Two of these stands, 20,000 a year, hold the controller of a transfer switch above its sheet base in an indoor cabinet, one under each end of the controller. The controller is 75 wide and its underside lies 90.5 above the base; at both levels the stand is joined by two M3 screws, 67 apart and 6.5 outside the plane of the controller's end wall, and the base's flat top ends 15 outside that plane. With the hand lever stowed on it the controller weighs 0.75 kg, its centre is 32 above its underside, and in an upright cabinet this weight pulls square to the end wall.

The two screw levels ask for two flanges and a web between them, so the stand is a channel lying on its side, stamped and bent from 2 mm S355 and powder coated. The flanges point outward, to where the screws are.

They are 11.5 deep. The upper pair of holes takes M3 clinch nuts with a body of 6.3, and each nut then sits 1.35 from the bend and 1.85 from the flange's long edge. An M3 clinch nut needs 4.8 from its centre to any edge, or the sheet bulges and grips it less. Flanges 11 deep would leave it 4.5 to the long edge, and a stand only as wide as the controller would leave 4 to the flange's end. So the stand is 77 wide, 1 more than the controller on each side, which with the 11.5 gives 5 to both edges and still lies on the base's flat top. The lower holes are countersunk for flat heads.

A window of 40 x 63.5 leaves two legs 18.5 wide. With the weight acting sideways, the four legs of both stands share 7.4 N at 109 above the window's lower edge. That is 7.4 x 109 / 4 = 202 N mm on a section of 18.5 x 2² / 6 = 12.3 mm3, or 16 MPa, so the legs can spare the metal.

CAD program (build123d, mm):

```python
"""Stand. A channel on its side: the web's face lies on y = 0 and both flanges point to -y."""

from math import radians, tan
from build123d import *

M3_HOLE = 3.4
BASE_H = 18
CLINCH = {3: (4.2, 6.3, 1.5), 5: (6.4, 8.7, 2)}  # shank, body and height of the clinch nuts
STAND_W, STAND_TOP, STAND_FLANGE = 77, 108.5, 11.5  # 5 from the clinch nuts' centres to the edges; M3 needs 4.8
STAND_T, STAND_BEND_R, STAND_CORNER = 2, 2, 4
STAND_WINDOW, STAND_SCREW_PITCH = (40, 63.5, 6), (67, 156)
COUNTERSINK = 6.3
CTL_L = 143
CUT = Mode.SUBTRACT


def square_to(axis, at=0):
    """The sketch plane across an axis; its coordinates are (y, z), (x, z) or (x, y)."""
    return {"x": Plane.YZ.offset(at), "y": Plane.XZ.offset(-at), "z": Plane.XY.offset(at)}[axis]


def bent_section(points, thickness, radius):
    """The section of a bent sheet, from its middle line and inner bend radius."""
    with BuildSketch(mode=Mode.PRIVATE) as section:
        with BuildLine():
            FilletPolyline(*points, radius=radius + thickness / 2)
        trace(line_width=thickness)
    return section.sketch


def turned(profile, axis, at=(0, 0), mode=Mode.ADD):
    """A revolved half section, given as (diameter, place along the axis)."""
    with BuildPart(mode=Mode.PRIVATE) as feature:
        with BuildSketch(Plane.XZ):
            Polygon((0, profile[0][1]), *[(d / 2, place) for d, place in profile], (0, profile[-1][1]), align=None)
        revolve(axis=Axis.Z)
    add(Plane(square_to(axis).from_local_coords(at), z_dir=[int(name == axis) for name in "xyz"]) * feature.part, mode=mode)


def barrel(d, axis, span, at=(0, 0), mode=Mode.ADD, taper=0):
    """A round boss or hole."""
    turned([(d, span[0]), (d - 2 * abs(span[1] - span[0]) * tan(radians(taper)), span[1])], axis, at, mode)


height, half = STAND_TOP - BASE_H, STAND_T / 2
channel = [(-STAND_FLANGE, half), (half, half), (half, height - half), (-STAND_FLANGE, height - half)]
with BuildPart() as stand:
    with BuildSketch(Plane.YZ):
        add(bent_section(channel, STAND_T, STAND_BEND_R))
    extrude(amount=STAND_W / 2, both=True)
    with BuildSketch():
        RectangleRounded(STAND_W, 2 * STAND_FLANGE, STAND_CORNER)
    extrude(amount=height, mode=Mode.INTERSECT)
    with BuildSketch(Plane.XZ), Locations((0, height / 2)):
        RectangleRounded(*STAND_WINDOW)
    extrude(amount=-STAND_T, mode=CUT)
    with Locations((0, (CTL_L - STAND_SCREW_PITCH[1]) / 2)), GridLocations(STAND_SCREW_PITCH[0], 0, 2, 1):
        with Locations((0, 0, STAND_T)):
            CounterSinkHole(M3_HOLE / 2, COUNTERSINK / 2, STAND_T, 90)
        barrel(CLINCH[3][0], "z", (height - STAND_T, height), mode=CUT)

result = stand.part
```
